This wheel turns round a fixed tower, 7 mm across, whose top carries the 1.5 mm pin on which the wheel's own steel pinion runs. Taking the lower side of the wheel's teeth as zero, the tower ends at 4.65 mm, and the pinion's spigot (nine module 0.4 teeth, 25 degrees, shift +0.25, cut down to 4 mm) reaches from 4.7 mm to a shoulder at 7.5 mm and enters from above. The driving pinion has 12 teeth (module 0.3, 20 degrees, shift +0.57), stands 9.2 mm away and is in reach from -0.25 to 1.65 mm; above 1.7 mm a 6.25 mm gear turns on that same axis. Stall brings 0.23 N m, the speed reaches 1,600 rpm, all runs in grease, and 8,000 are needed yearly.

The drive comes in low and has to leave above the tower, so the wheel is a hat: teeth at the brim, a hollow crown over the tower and the pinion in its roof.

49 teeth with a shift of -0.4 suit the 9.2 mm centres. The tooth force is 0.23 / 0.00735 = 31 N, on a face of 1.4 mm, which stays 0.3 mm below the gear on the neighbouring axis.

The crown is 9.2 mm outside and 7.6 mm inside, which gives a 0.8 mm wall, 0.3 mm clearance to the tower and about 1.5 mm to the neighbouring gear. Its roof is 2.7 mm thick to give the spigot a long seat. The hole is broached to the spigot's teeth with 0.03 mm interference and countersunk on top. The spigot ends 0.1 mm below the roof, so steel takes the thrust on the tower.

The piece is turned from 7075-T6, broached, hobbed and hard anodised.

CAD program (build123d, mm):

```python
"""Second wheel. A hat that covers the tower and lifts its pinion to the level of wheel 3."""

import math
from collections import namedtuple
from build123d import *

SMALL_LEAD_IN = 0.15
Teeth = namedtuple("Teeth", "module count shift backlash angle", defaults=(0, 20))
SHIFT, BACKLASH = 0.4, 0.05
WHEEL_2 = Teeth(0.3, 49, -SHIFT, BACKLASH)
SLOW_SHIFT, SLOW_BACKLASH, SLOW_ANGLE = 0.25, 0.04, 25
PINION_2, WHEEL_3 = Teeth(0.4, 9, SLOW_SHIFT, 0, SLOW_ANGLE), Teeth(0.4, 37, -SLOW_SHIFT, SLOW_BACKLASH, SLOW_ANGLE)
PINION_3, OUTPUT_WHEEL = Teeth(0.5, 10, SLOW_SHIFT, 0, SLOW_ANGLE), Teeth(0.5, 34, -SLOW_SHIFT, SLOW_BACKLASH, SLOW_ANGLE)


def centres(pinion, wheel):
    return pinion.module * (pinion.count + wheel.count) / 2


def tip_d(teeth):
    return teeth.module * (teeth.count + 2 + 2 * teeth.shift)


OUTPUT_X = -10
CENTRE_X = OUTPUT_X + centres(PINION_3, OUTPUT_WHEEL)
SHORT_X = CENTRE_X + centres(PINION_2, WHEEL_3)
Pin = namedtuple("Pin", "x d length")
SHORT_PIN = Pin(SHORT_X, 1.5, 11.8)
PRESS = 0.03
Pinion = namedtuple("Pinion", "teeth pin z length spigot_d spigot_length spigot_up hole_d wheel_turn", defaults=(0,))
GEAR_2 = Pinion(PINION_2, SHORT_PIN, 30.55, 6.7, 4, 2.8, False, 3.4, 180)
WHEEL_2_FACE = 1.4
SINK_OVER = 0.03  # a wheel's countersink passes the spigot by so much a side
HAT_D, HAT_BORE, HAT_HEIGHT, HAT_ROOF = 9.2, 7.6, 7.5, 2.7
ON = (Align.CENTER, Align.CENTER, Align.MIN)


def polar(radius, angle):
    return radius * math.cos(angle), radius * math.sin(angle)


def toothed(teeth, outer_d=None, inner_d=None):
    """Involute teeth, one of them on +X, between two diameters (tip and root, if not given)."""
    angle, pitch_r = math.radians(teeth.angle), teeth.module * teeth.count / 2
    base_r = pitch_r * math.cos(angle)
    outer_r = (outer_d or tip_d(teeth)) / 2
    inner_r = inner_d / 2 if inner_d else pitch_r - teeth.module * (1.25 - teeth.shift)
    thickness = teeth.module * (math.pi / 2 + 2 * teeth.shift * math.tan(angle)) - teeth.backlash

    def half(r):
        slope = math.acos(min(base_r / r, 1))
        return thickness / (2 * pitch_r) + math.tan(angle) - angle - math.tan(slope) + slope

    start_r = max(inner_r, base_r)
    radii = [start_r + (outer_r - start_r) * k / 4 for k in range(5)]
    step = 2 * math.pi / teeth.count
    with BuildSketch() as outline:
        with BuildLine():
            for k in range(teeth.count):
                for side in (-1, 1):
                    Spline([polar(r, k * step + side * half(r)) for r in radii])
                    if start_r > inner_r:
                        Line(*[polar(r, k * step + side * half(r)) for r in (inner_r, start_r)])
                ThreePointArc([polar(outer_r, k * step + side * half(outer_r)) for side in (-1, 0, 1)])
                ThreePointArc([polar(inner_r, k * step + a) for a in (half(inner_r), step / 2, step - half(inner_r))])
        make_face()
    return outline.sketch


def meshed(teeth):
    """A pinion stands with a gap toward -X, so that a tooth of its wheel goes in."""
    return Rot(0, 0, 180 + 180 / teeth.count)


def keyed_hole(pinion):
    """A wheel's hole for the pinion's spigot."""
    return Rot(0, 0, -pinion.wheel_turn) * meshed(pinion.teeth) * toothed(pinion.teeth, pinion.spigot_d - PRESS, pinion.hole_d)


with BuildPart() as wheel:
    extrude(toothed(WHEEL_2), WHEEL_2_FACE)
    Cylinder(HAT_D / 2, HAT_HEIGHT, align=ON)
    Cylinder(HAT_BORE / 2, HAT_HEIGHT - HAT_ROOF, align=ON, mode=Mode.SUBTRACT)
    with Locations((0, 0, HAT_HEIGHT)):
        CounterSinkHole(GEAR_2.hole_d / 2 - SMALL_LEAD_IN, GEAR_2.spigot_d / 2 + SINK_OVER, HAT_ROOF, 90)
    extrude(keyed_hole(GEAR_2), HAT_HEIGHT, mode=Mode.SUBTRACT)

result = wheel.part
```
